Polyethylene strips on the inside of a food conveyor's side plates hold down a sliding carriage. This part fastens a strip at each of its four fixing points.

- Side plate: 5 mm thick, countersunk outside for an M6 x 12 screw.
- Strip: 18 mm thick, flat against the plate. At each fixing it has a slot or hole 12.2 mm wide and, in its inner face, a recess 17.5 mm wide and 3.3 mm deep.
- In hot washing the strip grows by 1% of its length. It must slide lengthwise but stay on the plate.
- Food passes along the inner face: nothing may stand out, no thread be open.
- The carriage can press the strip upward with 170 N, 14 mm from the plate, nearly all of it on one fixing.
- The screw is tightened from outside only.
- 240 a year, washed daily at up to 80 °C.

A screw tightened on the polyethylene itself would pinch it and stop it sliding. So the nut is a steel sleeve that seats on the side plate and takes the screw's pull alone. The sleeve is 15 mm long and the strip under its head 18 - 3.3 = 14.7 mm thick, which leaves the strip 0.3 mm free.

The head is a hexagon 17 mm across flats and 3 mm high. It lies flush with the strip's inner face, and the sides of the 17.5 mm recess keep it from turning while the screw is driven from outside.

The M6 thread is blind, so the food side shows only closed steel. It is 10 mm deep, and the screw uses 12 - 5 = 7 mm of it.

The 12 mm sleeve spreads the carriage's push over the plastic: 170 / (12 x 14.7) is about 1 N/mm² on average.

Turning from stainless 304 hexagon bar gives head and sleeve in one piece.

The part in OpenSCAD (millimetres):

```openscad
// Keep nut. A sleeve nut that seats on the side plate, at z = 0. Its closed head lies flush in the keep strip, which slides under it.

$fn = 96;
eps = 0.01;

EDGE = 0.5;  // chamfer of turned ends and mouths
THREAD_D = 6;
THREAD_PITCH = 1;
GUIDE_T = 18;
KEEP_NUT_D = 12;
KEEP_NUT_HEAD = [17, 3];  // across flats, height
KEEP_NUT_TAP = 10;

flats = KEEP_NUT_HEAD[0];
head = KEEP_NUT_HEAD[1];

function tap_drill(d, pitch) = ceil(10 * (d - pitch) - 0.01) / 10;

function drilled_depth(depth, pitch) = depth + 4 * pitch;

// The room of a countersunk tapped hole below z = 0.
module blind_thread(d, pitch, depth) {
    drill_r = tap_drill(d, pitch) / 2;
    bottom = -drilled_depth(depth, pitch);
    rotate_extrude()
        polygon([
            [0, bottom],
            [drill_r, bottom],
            [drill_r, -depth],
            [d / 2, -depth],
            [d / 2, -EDGE],
            [d / 2 + EDGE + eps, eps],
            [0, eps]
        ]);
}

module hexagon(flats, height) {
    r = 0.58 * flats;
    c = 0.06 * flats;
    intersection() {
        rotate_extrude()
            polygon([[0, 0], [r, 0], [r, height - c], [r - c, height], [0, height]]);
        cylinder(h = height, r = flats / 2 / cos(30), $fn = 6);
    }
}

module shank(d, height) {
    rotate_extrude()
        polygon([[0, 0], [d / 2 - EDGE, 0], [d / 2, EDGE], [d / 2, height], [0, height]]);
}

difference() {
    union() {
        shank(KEEP_NUT_D, GUIDE_T - head + eps);
        translate([0, 0, GUIDE_T - head])
            hexagon(flats, head);
    }
    rotate([180, 0, 0])
        blind_thread(THREAD_D, THREAD_PITCH, KEEP_NUT_TAP);
}
```
